- Takes the motor's drive in a servo gearbox and passes it to the steel pinion that carries it.
- Driven by a brass pinion: 10 teeth, module 0.3, 20°, profile shift +0.4, 2 mm long, at 9 mm centres. Reduction 5:1.
- Carrying pinion: a toothed stub, 3.26 mm over its teeth and 1.3 mm long, below a shoulder of 3.8 mm.
- Measured from that shoulder: fixed parts 0.35 mm above and 1.35 mm below.
- Torque to pass on: 0.023 N·m at stall, both ways, at up to 3,380 rpm. Greased.
- The mesh has 0.06 mm of backlash, half of it from this part.
- One per servo, 30,000 a year.

Between the fixed parts there is 1.7 mm, so the wheel is a flat disc, 1.2 mm thick. It sits on the 1.3 mm stub without standing past its end.

Fifty teeth at module 0.3 give the 5:1 step. A profile shift of −0.4 answers the pinion's +0.4 and keeps the centres at 9 mm. The tip diameter comes to 15.4 mm.

The load at the teeth is 5.3 mN·m / 1.5 mm = 3.5 N, low enough for brass, which is quick to turn and hob.

The bore is 3.2 mm, 0.06 mm under the steel stub. The stub's teeth press into the softer brass like a knurl, so the joint needs no key. A 0.15 mm chamfer at one end of the bore leads the stub in.

CAD program (CadQuery, mm):

```python
"""First wheel. Its underside lies on z = 0; the carrying pinion's shoulder rests on the chamfered top face, at z = 1.2."""

import math
import cadquery as cq

STAGE_1 = (0.3, 10, 50, 0.03)  # the finest hob is module 0.3
PRESSURE_ANGLE, SHIFT, TIP_TRIM = 20, 0.4, 0.1  # in modules: pinions are shifted out, wheels in; pinions' tips are shortened for a sound land
EDGE = 0.15  # lead-in chamfers
BRASS_GRIP = 0.06
PINION_1 = (2.45, 1.3, 3.2, BRASS_GRIP)
WHEEL_1_T = 1.2


def polar(radius, degrees):
    return radius * math.cos(math.radians(degrees)), radius * math.sin(math.radians(degrees))


def tip_diameter(stage, count):
    """Of the stage's pinion or wheel, by its count of teeth."""
    return stage[0] * (count + 2 + 2 * shift_of(stage, count) - 2 * TIP_TRIM * (count == stage[1]))


def shift_of(stage, count):
    return SHIFT if count == stage[1] else -SHIFT


def gear_outline(stage, count):
    """Involute teeth, the first on +x."""
    module, shift, alpha = stage[0], shift_of(stage, count), math.radians(PRESSURE_ANGLE)
    pitch = module * count / 2
    base, tip, root = pitch * math.cos(alpha), tip_diameter(stage, count) / 2, pitch - module * (1.25 - shift)
    thickness = module * (math.pi / 2 + 2 * shift * math.tan(alpha)) - stage[3]

    def half_tooth(radius):
        roll = math.acos(min(1, base / radius))
        return math.degrees(thickness / (2 * pitch) + math.tan(alpha) - alpha - math.tan(roll) + roll)

    foot, step = max(base, root), 360 / count
    middle_radius = foot + 0.4 * (tip - foot)
    outline = cq.Workplane("XY").moveTo(*polar(root, -half_tooth(foot)))
    for middle in (k * step for k in range(count)):
        if foot > root:
            outline = outline.lineTo(*polar(foot, middle - half_tooth(foot)))
        outline = (
            outline
            .threePointArc(polar(middle_radius, middle - half_tooth(middle_radius)), polar(tip, middle - half_tooth(tip)))
            .threePointArc(polar(tip, middle), polar(tip, middle + half_tooth(tip)))
            .threePointArc(polar(middle_radius, middle + half_tooth(middle_radius)), polar(foot, middle + half_tooth(foot)))
        )
        if foot > root:
            outline = outline.lineTo(*polar(root, middle + half_tooth(foot)))
        outline = outline.threePointArc(polar(root, middle + step / 2), polar(root, middle + step - half_tooth(foot)))
    return outline.close()


stage = STAGE_1
thickness = WHEEL_1_T
bore = PINION_1[2]

wheel = (
    gear_outline(stage, stage[2])
    .extrude(thickness)
    .faces(">Z")
    .workplane(origin=(0, 0, thickness))
    .hole(bore)
    .faces(">Z")
    .edges()
    .filter(lambda e: e.IsClosed())
    .chamfer(EDGE)
)

result = wheel
```
